Please design the upper half of a slip clutch for the waist of a toy robot. It stands still in normal use. When a child twists the waist it turns, and clicks over a sprung nylon ring below it.

Heights are from the ring's flat face, up. The ring has 12 ramped teeth, 0.8 high, flanks at 35°, between radii 5.2 and 7.4, and pushes up with 9 N. Your piece drives a hexagonal post, 6.46 across flats at height 0.8 and 6.60 at 6.55, which has a shoulder at 6.7. It bears up against a pelvis shelf at 2.5 to 3.9 with a 10.8 bore. The two halves of that shelf close round it from front and back. Slip torque is about 0.09 N·m greased, 0.17 dry. We need 150,000 a year.

The ring is nylon, so I mould the hub in acetal; the unlike pair slides well with grease. It is a plate 16 across and 1.6 thick with the same 12 ramped teeth facing down. At 0.09 N·m and 6.3 mean radius they share 14 N, little more than 1 N each.

The plate's top lies 0.1 under the shelf, which takes the spring's push. A sleeve of 10.5 to 10.6 runs up through the shelf's bore and ends 0.15 short of the post's shoulder. It makes the hexagon 5.75 long, which keeps the hub square on the post. The hexagon is drafted like the post, so the gap is 0.04 a side along its whole length. The plate's upper edge has a 0.6 chamfer, so the shelf halves ride over it when the pelvis closes.

CAD program (FreeCAD, mm):

```python
"""Clutch hub. It slides onto the hexagonal post, teeth down; it is drawn teeth up, and its z = 0 is the plate's toothed face, at height 0.8 in the brief."""

import math
import FreeCAD as App
import Part
from FreeCAD import Vector

WAIST_Z = 125
HIP_Z = 109
LEAD_IN = 0.6
DRAFT = math.tan(math.radians(0.7))  # ribs, bosses and pockets
POST_HEX = 6.4
POST_Z = (-11.5, -3)
END_PLAY = 0.15
CLUTCH_D, CLUTCH_Z, CLUTCH_TOOTH, CLUTCH_TEETH, CLUTCH_T, CLUTCH_SLEEVE = 16, 6.3, 0.8, 12, 1.6, 10.6
CLUTCH_R = (5.2, 7.4)
CLUTCH_RAMP = 35


def post(d, tip, root):
    """A boss or cored hole: d across at its tip, with draft toward its root."""
    way = root - tip
    return Part.makeCone(d / 2, d / 2 + DRAFT * way.Length, way.Length, tip, way)


def hexagon(r, z):
    corners = [Vector(r * math.cos(math.radians(60 * k)), r * math.sin(math.radians(60 * k)), z) for k in range(6)]
    return Part.makePolygon(corners + corners[:1])


def across_flats(af, z):
    return hexagon(af / math.sqrt(3), z)


def flipped(points):
    return [(-x, z) for x, z in reversed(points)]


def both(points):
    """A line and its mirror image about x = 0, as one."""
    return flipped(points) + points


def clutch_tooth():
    """A ramped tooth on +x that stands on z = 0; it rides out of its mate when the waist is forced."""
    pitch, wires = 2 * math.pi / CLUTCH_TEETH, []
    slope = 1 / (math.tan(math.radians(CLUTCH_RAMP)) * pitch * sum(CLUTCH_R) / 2)  # pitches for each millimetre of height
    root, tip = ((0.24 + (CLUTCH_TOOTH / 2 - z) * slope, z) for z in (-0.1, CLUTCH_TOOTH - 0.02))
    for r, lean in zip(CLUTCH_R, (0.05, -0.05)):
        corners = [Vector(r + lean * z, r * math.tan(part * pitch), z) for part, z in both([root, tip])]
        wires.append(Part.makePolygon(corners + corners[:1]))
    return Part.makeLoft(wires, True, True)


end = CLUTCH_Z + CLUTCH_TOOTH - (WAIST_Z - HIP_Z + POST_Z[1] - END_PLAY)

plate = Part.makeCylinder(CLUTCH_D / 2, CLUTCH_T, Vector(0, 0, -CLUTCH_T))
plate = plate.makeChamfer(LEAD_IN, [e for e in plate.Edges if e.CenterOfMass.z < -CLUTCH_T + 0.01])
sleeve = post(CLUTCH_SLEEVE - 0.1, Vector(0, 0, end), Vector(0, 0, -CLUTCH_T))

tooth = clutch_tooth()
teeth = [
    tooth.rotated(Vector(0, 0, 0), Vector(0, 0, 1), (180 + 360 * k) / CLUTCH_TEETH)
    for k in range(CLUTCH_TEETH)
]
hub = plate.fuse(sleeve).multiFuse(teeth).removeSplitter()

af = POST_HEX + 0.14
socket = Part.makeLoft([across_flats(af, 0), across_flats(af + 2 * DRAFT * abs(end), end)], True, True)
hub = hub.cut(socket)

result = hub
Part.show(result)
```
